An oil-filled thruster housing has a joint at each end that must keep oil in and sea water out. One seal is needed at each end, and the spares kit should be simple.

- Housing: both end faces are 170 mm in diameter.
- Motor end: motor flange 170 mm, centring spigot 80 mm, four M10 screws on radius 72, at 45° to the axes.
- Shaft end: cover flange 140 mm, spigot 68 mm, four M10 screws on radius 54, at the same angles.
- The joints may close to 0.8 mm.
- Oil stands up to 1 bar over the sea, at any depth.
- Mineral oil inside, cold sea water outside.
- Four a year for new craft.

Pressure across the joint is only 1 bar whatever the depth, so a flat gasket will do. NBR suits both oil and sea water. A 1 mm sheet drawn down to 0.8 mm takes up the faces' unevenness without squeezing out.

The two joints differ in spigot and screw circle, but one pattern can serve both. I make it 170 mm outside with an 80.5 mm bore, which clears the larger spigot, and punch both circles of four holes at 10.5 mm. Then nobody can fit the wrong one.

The unused holes must not open a leak. Inner and outer holes lie on the same radii with 7.5 mm of rubber between them, and 8.5 mm is left between the inner holes and the bore. At the shaft end the smaller cover's rim crosses the outer holes, but that 7.5 mm band is still clamped under it. The gasket's outer part shows there and does no harm.

CAD program (OpenSCAD, mm):

```openscad
// Stern gasket. Under the motor and under the seal cover. The motor's drain keeps the housing full of oil.

$fn = 192;

body = 170;
screw = 10;
circles = [72, 54];
pilot = 80;
FACE_GASKET = 1;
eps = 0.01;

module circle_of(r, count, start = 0) {
    for (k = [0 : count - 1])
        rotate(start + 360 * k / count)
            translate([r, 0])
                children();
}

module hole(d) {
    translate([0, 0, -eps])
        cylinder(d = d, h = FACE_GASKET + 2 * eps);
}

difference() {
    cylinder(d = body, h = FACE_GASKET);
    hole(pilot + 0.5);
    for (r = circles)
        circle_of(r, 4, 45)
            hole(screw + 0.5);
}
```
